A climber pushes a trapdoor up with one hand. It must latch open by itself, and let go when a boot or hand pushes the latch back. Design that latch, 300 a year.

Everything is measured from its pivot, a 10 mm shoulder 10 mm long; x points to the door, y up.
- Open door: upright sheet 5 mm thick, from x = 28 to 33, top edge at y = 49.
- Bracket shelf: top face at y = -20, reaching from well behind the pivot to x = 28. Use it for the stops at both ends of travel.
- Spring: 20 mm outside, 17 inside, on the shelf at x = -44. It is 30 long as fitted and pushes up with 10 N. A slot in the shelf, 15 × 10, centred at x = -41, is free for a guide.

The boot may push with 300 N. Rain, ice and grit are normal.

Everything the latch does lies in one plane, so it is one laser-cut profile of 8 mm S235. That leaves 2 mm of side play on the shoulder, and the 10.5 mm hole leaves room for zinc and grit.

An arm reaches over the door's edge with its throat at y = 55, and a barb at x = 46 hangs to y = 41, 8 mm below that edge. Its sloping nose lets the rising door lift it. The barb clears the edge after about 11° of turn; I allow 16°.

The spring sits under a tail. A tapered tang, cut from the same plate, runs down inside it and through the slot, so the spring can't jump out. At first the door feels only 6 to 7 N at the nose.

A flat toe ahead of the pivot lands on the shelf at rest, and a flat heel behind it ends the lift. A 300 N boot at the nose puts about 1,050 N on the heel, or 26 MPa over its 5 × 8 mm.

The model, in OpenSCAD:

```openscad
// Trapdoor catch. The rising door lifts it by its nose. The spring under its tail holds it on its toe, and its heel ends the lift squarely.

$fn = 96;
eps = 0.01;

// snaps over an open trapdoor's edge; a boot or hand pushes it back
CATCH_T = 8;
CATCH_HOLE = 10.5;
CATCH_LIFT = 16;
// where it lands on the bracket's shelf, at rest and lifted, from its pivot
CATCH_TOE = [17, 22];
CATCH_HEEL = [-26, -21];
CATCH_BOSS = 13;
// from its pivot
CATCH_THROAT = 55;
CATCH_ARM = 12;
CATCH_BARB = [46, 41];
CATCH_NOSE = [72, 58];
CATCH_GAUGE = 20;
SPRING_X = -44;
SPRING_D = 20;
SPRING_L = 30;
TANG_ROOT = 12;
TANG_TIP = 6;
TANG_L = 36;

// point p turned about the pivot by angle a
function turned(p, a) = [p.x * cos(a) - p.y * sin(a), p.x * sin(a) + p.y * cos(a)];

// arc of radius r that rounds corner b, between its neighbours a and c
function rounded(a, b, c, r) =
    let (
        u = (a - b) / norm(a - b),
        v = (c - b) / norm(c - b),
        half = acos(u * v) / 2,
        centre = b + (u + v) / norm(u + v) * r / sin(half),
        start = b + u * r / tan(half) - centre,
        sweep = sign(cross(v, u)) * (180 - 2 * half),
        steps = ceil(abs(sweep) * $fn / 360)
    )
    [for (i = [0 : steps]) centre + turned(start, sweep * i / steps)];

toe = [for (x = CATCH_TOE) [x, -CATCH_GAUGE]];
heel = [for (x = CATCH_HEEL) turned([x, -CATCH_GAUGE], -CATCH_LIFT)];
seat = SPRING_L - CATCH_GAUGE;
tail = SPRING_X - SPRING_D / 2;
top = CATCH_THROAT + CATCH_ARM;
hook = [
    [CATCH_TOE[1], CATCH_THROAT],
    [CATCH_BARB.x, CATCH_THROAT],
    CATCH_BARB,
    CATCH_NOSE,
    [CATCH_NOSE.x, top],
    [0, top]
];
back = [[CATCH_HEEL[1], seat + CATCH_ARM], [tail, seat + CATCH_ARM], [tail, seat]];
tang = [
    [SPRING_X - TANG_ROOT / 2, seat],
    [SPRING_X - TANG_TIP / 2, seat - TANG_L],
    [SPRING_X + TANG_TIP / 2, seat - TANG_L],
    [SPRING_X + TANG_ROOT / 2, seat],
    [SPRING_X + TANG_ROOT, seat]
];
corners = concat(heel, [[CATCH_BOSS, -CATCH_BOSS]], toe, hook, back, tang);

module outline() {
    n = len(corners);
    polygon([
        for (i = [0 : n - 1])
            let (corner = corners[i])
            each corner.y > seat && corner.y != CATCH_BARB.y
                ? rounded(corners[(i + n - 1) % n], corner, corners[(i + 1) % n], CATCH_T / 4)
                : [corner]
    ]);
}

module catch() {
    difference() {
        linear_extrude(height = CATCH_T)
            outline();
        translate([0, 0, -eps])
            cylinder(h = CATCH_T + 2 * eps, d = CATCH_HOLE);
    }
}

catch();
```
